A small servo motor drives a gripper through this gear, one per gripper and 400 a year. The motor's shaft is 4 mm in diameter and ends 4 mm beyond a step up to 5 mm. The gear meshes with a wheel of 65 teeth, module 0.5, whose axis is 21 mm away; that wheel lies between 0.85 and 3.85 mm from the step. The motor goes in with the gear already on its shaft, through a 12 mm hole. Later the wheel is pushed into mesh along the axis, from the shaft's free end, where nobody can see it. Speed is 3,600 rpm. The highest torque is 0.14 N m, when a brake in the train stops the rotor. The gear runs in grease in a closed room.

The wheel and the centre distance leave 19 teeth, 10.5 mm over the tips, which pass the 12 mm hole. The gear is 16MnCr5, turned, hobbed, case-hardened and ground in the bore.

It is 4 mm wide, the full length of the shaft's end, and is pressed up against the step, so its height needs no measuring. The bore is 0.012 mm tight. On a 4 mm shaft that makes about 240 MPa of pressure, and with a friction of 0.1 the gear takes 240 MPa x 43 mm² x 0.1 = 1 kN to press on. Ball bearings on a 5 mm shaft don't stand that, so the rotor's far end must rest on the anvil meanwhile, before the encoder magnet is glued to it. With real tolerances some pairs will have no grip left, so high-strength retaining compound goes into the joint. It sees 0.14 N m / 2 mm = 70 N over 3.4 mm of bore length, or 1.6 MPa.

Because the wheel arrives unseen, the teeth have a 0.6 mm lead-in at the free end. That still leaves more than 2 mm of full tooth on the wheel, for a tooth force of 29 N.

CAD program (FreeCAD, mm):

```python
"""Motor pinion. z = 0 is at the shaft's free end; the shaft's step is at z = 4."""

import math
import FreeCAD as App
import Part
from FreeCAD import Vector

LEAD = 0.3  # lead-in of bores and shaft ends
MOTOR_PINION = (0.5, 19)
PRESSURE_ANGLE = 20
BACKLASH = 0.03
LIGHT_PRESS = 0.012
FAST_PINION_W = 4
TOOTH_LEAD = 0.6
MOTOR_SHAFT_D = 4


def polar(radius, angle, z=0.0):
    return Vector(radius * math.cos(math.radians(angle)), radius * math.sin(math.radians(angle)), z)


def tip_d(gear):
    return gear[0] * (gear[1] + 2)


def gear_outline(gear, z=0.0):
    """Involute teeth, the first one on +x."""
    module, teeth = gear
    pitch = module * teeth / 2
    base, root, tip = pitch * math.cos(math.radians(PRESSURE_ANGLE)), pitch - 1.25 * module, pitch + module
    involute = lambda r: math.tan(a := math.acos(min(base / r, 1))) - a
    half = lambda r: math.degrees((math.pi * module / 2 - BACKLASH) / (2 * pitch) + involute(pitch) - involute(r))
    start = max(base, root)
    radii = [start + (tip - start) * (k / 4) ** 1.5 for k in range(5)]
    edges = []
    for k in range(teeth):
        at, step = 360 * k / teeth, 360 / teeth
        sides = []
        for side in (-1, 1):
            flank = Part.BSplineCurve()
            flank.interpolate([polar(r, at + side * half(r), z) for r in radii])
            side_edges = [flank.toShape()]
            if root < base:
                foot = Part.LineSegment(*[polar(r, at + side * half(base), z) for r in (root, base)])
                side_edges = [foot.toShape()] + side_edges
            sides.append(side_edges)
        rising, falling = sides
        edges += rising  # from root to tip
        edges.append(Part.Arc(*[polar(tip, at + side * half(tip), z) for side in (-1, 0, 1)]).toShape())
        edges += falling[::-1]  # from tip to root
        edges.append(Part.Arc(*[polar(root, at + a, z) for a in (half(start), step / 2, step - half(start))]).toShape())
    return Part.Face(Part.Wire(edges))


def turned_blank(d, width, hole, nose=LEAD):
    """Ends and hole have a lead-in, and nose is that of the lower end."""
    outer, r = d / 2, hole / 2
    corners = [
        (r + LEAD, 0), (outer - nose, 0), (outer, nose), (outer, width - LEAD), (outer - LEAD, width),
        (r + LEAD, width), (r, width - LEAD), (r, LEAD),
    ]
    # drawn on -x, where a tooth gap lies, so that the seam splits no tooth
    points = [Vector(-x, 0, z) for x, z in corners]
    profile = Part.Face(Part.makePolygon(points + points[:1]))
    return profile.revolve(Vector(0, 0, 0), Vector(0, 0, 1), 360)


# A turned blank, which stands a hair over the tips, with teeth cut along its whole width
blank = turned_blank(tip_d(MOTOR_PINION) + 0.02, FAST_PINION_W, MOTOR_SHAFT_D - LIGHT_PRESS, nose=TOOTH_LEAD)
toothed = gear_outline(MOTOR_PINION, -1).extrude(Vector(0, 0, FAST_PINION_W + 2))

result = blank.common(toothed)
Part.show(result)
```
